- Purpose: carries a servo motor above a ball screw and lets the toothed belt between them be tensioned.
- Datum: the screw's axis at the rear face of its bearing housing; x up toward the motor, y across, z out of the face.
- Housing: M8 threads at x = ±38, y = ±47. Leave a 64 mm circle free round the axis for a nut and its socket.
- Screw pulley: 100 mm in diameter, starting at z = 14.
- Motor: axis at x = 142.1, spigot 95, four M8 screws through its flange on a 115 circle, 6 kg. It sits on the housing's side.
- Belt guard: four M5 screws at x = 75 and 170, y = ±73.
- A flat surface lies at x = -65.
- Belt pull: up to 1 kN at z = 29.
- 20 a year.

Everything happens in one plane, so a flat plate of 10 mm 6061 is enough. It is 258 x 170, laser cut. Only the 95 mm hole that centres the motor is bored on a mill, with a lead-in on the motor's side; the threads are cut in a jig.

The four holes toward the housing are slots along x with 6 mm of play. The whole plate slides to tension the belt, and the motor stays square on its spigot. A 66 mm hole leaves the nut's socket free with the slots near their middle. At 10 mm thick the plate ends 4 mm short of the pulley, and its lower edge at x = -58 clears the surface below by 7, or by 4 with the plate slid right down.

The belt pulls 24 mm outside the plate's middle: 24 N m. Even across the big bore, where 75 x 10 remains, that is 19 MPa.

The model, in CadQuery:

```python
"""Y motor plate. x runs from the screw to the motor; the slots tension the belt."""

import math
import cadquery as cq

CLEAR = {3: 3.4, 4: 4.5, 5: 5.5, 6: 6.6, 8: 9, 10: 11, 12: 13.5, 16: 17.5}  # ISO 273 medium
Y_PLATE_SCREWS = (94, 76)
Y_BELT_C = 142.1
MOTOR_PLATE_T, SLOT_PLAY = 10, 6
Y_SERVO = (105, 190, 95, 115, 8, 19, 56)
GUARD_SCREWS = (146, (135, 230))


def both(size):
    return -size / 2, size / 2


def motor_holes(servo, about):
    pitch = servo[3] / math.sqrt(2)
    return [(about[0] + x, about[1] + y) for x in both(pitch) for y in both(pitch)]


Y_GUARD_U = -60

mount = (
    cq.Workplane("XY")
    .box(Y_BELT_C + 58 + 58, 170, MOTOR_PLATE_T, centered=(False, True, False))
    .translate((-58, 0, 0))
    .edges("|Z")
    .fillet(6)
)

mount = (
    mount.faces(">Z")
    .workplane(origin=(0, 0, 0))
    .pushPoints([(0, 0)])
    .hole(66)
    .pushPoints([(Y_BELT_C, 0)])
    .hole(Y_SERVO[2])
    .pushPoints(motor_holes(Y_SERVO, (Y_BELT_C, 0)))
    .hole(8)
    .rarray(Y_PLATE_SCREWS[1], Y_PLATE_SCREWS[0], 2, 2)
    .slot2D(SLOT_PLAY + CLEAR[8], CLEAR[8])
    .cutThruAll()
    .pushPoints([(Y_GUARD_U + u, v) for u in GUARD_SCREWS[1] for v in both(GUARD_SCREWS[0])])
    .hole(5)
)

# Chamfers the mouth of the motor's bore.
mount = (
    mount.faces("<Z")
    .edges("%CIRCLE")
    .edges(cq.selectors.RadiusNthSelector(-1))
    .chamfer(0.5)
)

result = mount
```
